Carries the power board and USB interface on the back of a walking robot; 2 a year.

Datum: midway between the front two of four holes for 2.2 mm tapping screws in the bracket below.
- Holes: 12 mm to each side, at 0 and 18 mm back.
- Leg parts move above the bracket from 14 mm ahead.
- Power board: 32 x 94 mm, four screw holes at 25 x 87 mm, pins below. A row of fuses, 6.7 mm ahead of its centre line, is pushed in by hand.
- Interface: 14.6 x 48 mm, 18 mm high, held by tape. Its USB cable, 3.5 mm thick, leaves from one end, 9 mm above its underside, and must be secured. The cable's plug stands 16 mm out from that end.
- Eleven leads leave over the back through a clamp bar, 56 x 10 x 10 mm, with M3 screws 48 mm apart.
- Leads may be tugged with 20 N.
- The boards need air.

The board is long, so it lies across the robot at the back, with the interface parallel in front of it. That gives a box of 60 x 104 mm, 24 mm high, with 3 mm walls and a 2 mm floor. It is printed in PLA on its floor, with support in the windows.

Both units lie over the mounting screws, whose heads reach 3.8 mm up. The board therefore stands on 7 mm bosses, which also clear its pins, and the interface on two 4.4 mm pads. Two more props stand under the fuses, so that pushing one in doesn't bend the board.

A tug must end in the box and not at a socket. The back wall is thickened to 7 mm where the clamp bar sits and takes two M3 inserts there. The USB cable is tied to a small half-round bridge at its own height, with a 5 mm gap below for the tie.

Windows in all four walls let air and the USB cable through.

CAD program (FreeCAD, mm):

```python
"""Electronics box.

x points ahead, and z = 0 is the top of the bracket below. The brief's datum lies at x = -29, y = 0.
"""

import math

import FreeCAD as App
import Part
from FreeCAD import Vector

LEAD = 0.4  # lead-in chamfers
M3_CLEAR = 3.4
TAPPING_CLEAR = 2.5
TAPPING_PILOT = 1.7
INSERT_D, INSERT_L = 4, 4  # M3 heat-set insert
USB_D = 3.5
CLAMP_H = 10
TOP_HOLES = [(-29, y) for y in (-12, 12)]
BOX_HOLES = TOP_HOLES + [(-47, y) for x, y in TOP_HOLES]
TRAY_FRONT_X, TRAY_WALL, TRAY_FLOOR = -23, 3, 2
BOX_L, BOX_W, BOX_H = 60, 104, 24
POWER_SEAT = 7
BOSS_D = 5.5
POWER_BOARD, POWER_HOLES = (32, 94), [(x, y) for x in (-12.5, 12.5) for y in (-43.5, 43.5)]
POWER_X = TRAY_FRONT_X - BOX_L + TRAY_WALL + 1 + POWER_BOARD[0] / 2
FUSE_X = 6.7
FEEDS = [("legs", 1), ("body", 1), ("legs", 2), ("body", 2), ("legs", 3), ("legs", 5), ("body", 4), ("legs", 4), ("body", 3)]
OUTLET_YS = [-33.5 + 7.5 * k for k in range(len(FEEDS))]
HARNESS_X, HARNESS_Z, HARNESS_HALF, HARNESS_HOLE_Y = TRAY_FRONT_X - BOX_L - 4, 12, 28, 24  # the clamp behind the box
U2D2 = (14.6, 48, 18)
U2D2_AT = (-36, 12)
U2D2_SEAT = 4.4
MICRO_USB_Z = U2D2[2] / 2
TIE_BUNDLE, TIE_Y, TIE_GAP = 7.5, -43.5, 5  # the bridge to which the data cable is tied
TIE_Z = U2D2_SEAT + MICRO_USB_Z + (USB_D - TIE_BUNDLE) / 2
X, Y, Z = Vector(1, 0, 0), Vector(0, 1, 0), Vector(0, 0, 1)


def block(xs, ys, zs):
    size = [max(v) - min(v) for v in (xs, ys, zs)]
    return Part.makeBox(*size, Vector(min(xs), min(ys), min(zs)))


def rounded_block(xs, ys, zs, radius, axis):
    """A block with its four edges along the axis rounded."""
    shape = block(xs, ys, zs)
    return shape.makeFillet(radius, [e for e in shape.Edges if abs(e.Curve.Direction.dot(axis)) > 0.9])


def bores(shape, points, normal, d, depth, lead=0):
    """Holes into the face with that normal."""
    inward = normal * -1
    for p in points:
        shape = shape.cut(Part.makeCylinder(d / 2, depth, Vector(*p), inward))
        if lead:
            shape = shape.cut(Part.makeCone(d / 2 + lead, d / 2, lead, Vector(*p), inward))
    return shape


def insert_holes(shape, points, normal, wall):
    shape = bores(shape, points, normal, INSERT_D, INSERT_L + 0.6)
    return bores(shape, points, normal, M3_CLEAR, wall)


def windows(shape, place, centres, w, h, through):
    """Windows through both walls; their sills lie on the place's x axis."""
    for c in centres:
        opening = rounded_block((c - w / 2, c + w / 2), (-through, through), (0, h), 2, Y)
        shape = shape.cut(opening.transformed(place.toMatrix()))
    return shape


def bosses(shape, points, height, d, pilot):
    shape = shape.multiFuse([Part.makeCylinder(d / 2, height, Vector(x, y, 0)) for x, y in points])
    return bores(shape, [(x, y, height) for x, y in points], Z, pilot, min(height, 6.5), LEAD)


def open_box(length, width, height, holes):
    """Floor and four walls, standing on z = 0."""
    back_x = TRAY_FRONT_X - length
    shell = rounded_block((back_x, TRAY_FRONT_X), (-width / 2, width / 2), (0, height), 3, Z)
    shell = shell.makeChamfer(LEAD, [e for e in shell.Edges if abs(e.CenterOfMass.z) < 1e-4])
    shell = shell.cut(rounded_block(
        (back_x + TRAY_WALL, TRAY_FRONT_X - TRAY_WALL),
        (TRAY_WALL - width / 2, width / 2 - TRAY_WALL),
        (TRAY_FLOOR, TRAY_FLOOR + height),
        1,
        Z,
    ))
    return bores(shell, [(x, y, TRAY_FLOOR) for x, y in holes], Z, TAPPING_CLEAR, TRAY_FLOOR)


def clamp_pad(shape, face_x, wall_x, centre_y, half, hole_y):
    """A pad on a back wall, with the holes for a clamp's two inserts."""
    pad = block((face_x, wall_x), (centre_y - half, centre_y + half), (0, HARNESS_Z + CLAMP_H / 2 + 2))
    shape = shape.fuse(pad).removeSplitter()
    return insert_holes(shape, [(face_x, centre_y + y, HARNESS_Z) for y in (-hole_y, hole_y)], X * -1, wall_x - face_x)


middle = TRAY_FRONT_X - BOX_L / 2
box = open_box(BOX_L, BOX_W, BOX_H, BOX_HOLES)
box = windows(box, App.Placement(Vector(0, 0, 5), App.Rotation(Z, 0)), [POWER_X - 3, U2D2_AT[0] - 2], 18, 14, BOX_W)
box = windows(box, App.Placement(Vector(middle, 0, 9), App.Rotation(Z, 90)), [-38, 0, 38], 16, 10, BOX_L)
box = clamp_pad(box, HARNESS_X, TRAY_FRONT_X - BOX_L + TRAY_WALL, 0, HARNESS_HALF, HARNESS_HOLE_Y)
box = bosses(box, [(POWER_X + x, y) for x, y in POWER_HOLES], POWER_SEAT, BOSS_D, TAPPING_PILOT)

parts = []
for y in OUTLET_YS[2::4]:  # props under the row of fuses
    parts.append(Part.makeCylinder(BOSS_D / 2, POWER_SEAT, Vector(POWER_X + FUSE_X, y, 0)))
for y in (U2D2_AT[1] - 13, U2D2_AT[1] + 13):  # the interface is taped on two pads, above the screw heads
    parts.append(block((U2D2_AT[0] - U2D2[0] / 2, TRAY_FRONT_X - 1), (y - 6, y + 6), (0, U2D2_SEAT)))

inside, tie_r = TRAY_WALL - BOX_W / 2, TIE_BUNDLE / 2
tie_top = TIE_Z + tie_r - USB_D
tie_half = math.sqrt(tie_r**2 - (tie_r - USB_D) ** 2)
# a half-round bridge on two piers
start_y = TIE_Y - TIE_GAP / 2
left = Vector(U2D2_AT[0] - tie_half, start_y, tie_top)
right = Vector(U2D2_AT[0] + tie_half, start_y, tie_top)
bottom = Vector(U2D2_AT[0], start_y, TIE_Z - tie_r)
profile = Part.Wire([Part.Arc(left, bottom, right).toShape(), Part.LineSegment(right, left).toShape()])
parts.append(Part.Face(profile).extrude(Vector(0, TIE_GAP, 0)))
for ys in ((inside, TIE_Y - TIE_GAP / 2), (TIE_Y + TIE_GAP / 2, 2 * TIE_Y - inside)):
    parts.append(block((U2D2_AT[0] - tie_r - 1, U2D2_AT[0] + tie_r + 1), ys, (0, tie_top)))

result = box.multiFuse(parts).removeSplitter()
Part.show(result)
```
